A toy quadcopter keeps its lithium cell under an electronics tray. This piece holds it there, out of a child's reach. Sizes in mm, ground at z = 0, origin under the craft's middle, tail toward +y.

- Cell: 20 × 40 × 7.5, and 1 mm above it for swelling.
- Tray: flat underside at z = 14.5. Two bosses, 3.4 across but 2.4 at their tapered tips, with 1.12 pilot holes that run on through the tray's floor, hang down to z = 11.5 at (14, −17.5) and (−14, 17.5).
- Two 1.3 mm leads leave aft at x = −6.5, z = 11.5. A tongue of the tray, 2.6 wide, comes down on them to z = 12.05 at y = 21.25. A tug must not reach the cell.
- Keep clear: a socket housing from x = 11.9 outward, y = 5.6 to 20; a switch lever at (−14, 9.5); lamps at (±14, −9.5).
- A crash loads the cell with 11 N, downward, sideways or forward.
- Opened only with a tool; 100,000 a year.

The tray's floor can serve as the lid, so the piece is a plain open tub, injection moulded in PP with 0.6° draft. Walls of 0.9 mm and 0.8 mm of play round the cell make it 23.4 × 43.4 mm. That passes the socket housing with 0.2 mm to spare. Its underside stays 5.1 mm off the ground.

Two ears at opposite corners miss the socket, the lever and the lamps. Each slips over a boss with 0.1 mm of play all round, and a flared mouth helps it find the boss. The bosses take sideways knocks, so the two 1.4 × 6 tapping screws carry mainly the downward pull, 5.5 N each.

A notch in the rear wall ends at z = 10.95. Under the tongue that leaves 1.1 mm for leads of 1.3 mm, so they are nipped there. As the notch is off centre, the tub also fits only one way round.

CAD program (build123d, mm):

```python
"""Battery holder. A closed tub; the tray's floor is its lid."""

from build123d import *

POST_FLOOR = 1.2
CLEAR_D = 1.8
BOSS_D = 3.4
LEAD_IN = 0.3
DRAFT = 0.6
TRAY_BOTTOM = 14.5
POWER_WIRE = 1.3
CELL_W = 20
CELL_L = 40
CELL_T = 7.5
CELL_GAP = 0.8
CELL_SWELL = 1
HOLDER_WALL, HOLDER_R = 0.9, 1.5
HOLDER_W, HOLDER_L = CELL_W + 2 * (CELL_GAP + HOLDER_WALL), CELL_L + 2 * (CELL_GAP + HOLDER_WALL)
CELL_Z = TRAY_BOTTOM - CELL_SWELL - CELL_T
EAR_X, EAR_Y, EAR_D, PILOT_L, PILOT_PLAY, PILOT_LEAD = 14, 17.5, 5.6, 3, 0.1, 0.5  # each ear goes over a boss of the tray, and finds it from 1 aside
HOLDER_SCREWS, EAR_SEAT = [(EAR_X, -EAR_Y), (-EAR_X, EAR_Y)], TRAY_BOTTOM - PILOT_L
CORD_X, CORD_Z, CORD_GAP = -6.5, 11.5, 1.1  # a tongue of the tray clamps the cell's leads in a notch of the holder
CORD_W = 2 * POWER_WIRE + 0.2
DOWN = (Align.CENTER, Align.CENTER, Align.MAX)


def both_sides(points):
    """A half outline and its mirror image, as one loop."""
    return [*points, *[(-x, v) for x, v in reversed(points) if x]]


def holder_room():
    """The cell's room, the notch for its leads, and the seats of the two ears."""
    seat = BOSS_D / 2 + PILOT_PLAY
    with BuildPart() as room:
        with BuildSketch(Plane.XY.offset(TRAY_BOTTOM)):
            RectangleRounded(HOLDER_W - 2 * HOLDER_WALL, HOLDER_L - 2 * HOLDER_WALL, HOLDER_R - HOLDER_WALL)
        extrude(amount=CELL_Z - TRAY_BOTTOM, taper=DRAFT)
        fillet(room.edges().group_by(Axis.Z)[0], HOLDER_WALL / 2)
        with BuildSketch(Plane.XZ.offset(-HOLDER_L / 2)) as notch:
            with Locations((CORD_X, 0)):
                Polygon(both_sides([(CORD_W / 2, CORD_Z - CORD_GAP / 2), (CORD_W / 2 + LEAD_IN, TRAY_BOTTOM)]), align=None)
            fillet(notch.vertices().group_by(Axis.Y)[0], LEAD_IN)
        extrude(amount=2 * HOLDER_WALL, both=True)
        with Locations(*HOLDER_SCREWS):
            add(turned((0, EAR_SEAT), (seat, EAR_SEAT), (seat, TRAY_BOTTOM - 1.5 * PILOT_LEAD), (seat + PILOT_LEAD, TRAY_BOTTOM), (0, TRAY_BOTTOM)))
    return room.part


def turned(*profile):
    """A round part from its half section (radius, z)."""
    with BuildPart() as part:
        with BuildSketch(Plane.XZ):
            Polygon(*profile, align=None)
        revolve(axis=Axis.Z)
    return part.part


with BuildPart() as holder:
    with BuildSketch(Plane.XY.offset(TRAY_BOTTOM)):
        RectangleRounded(HOLDER_W, HOLDER_L, HOLDER_R)
    extrude(amount=CELL_Z - HOLDER_WALL - TRAY_BOTTOM, taper=DRAFT)
    fillet(holder.edges().group_by(Axis.Z)[0], 1.5 * HOLDER_WALL)
    with BuildSketch(Plane.XY.offset(TRAY_BOTTOM)):
        for x, y in HOLDER_SCREWS:
            SlotCenterPoint((x / 2, y), (x, y), EAR_D)
    extrude(amount=EAR_SEAT - POST_FLOOR - TRAY_BOTTOM, taper=DRAFT)
    add(holder_room(), mode=Mode.SUBTRACT)
    with Locations(*[(x, y, EAR_SEAT) for x, y in HOLDER_SCREWS]):
        Cylinder(CLEAR_D / 2, POST_FLOOR, align=DOWN, mode=Mode.SUBTRACT)

result = holder.part
```
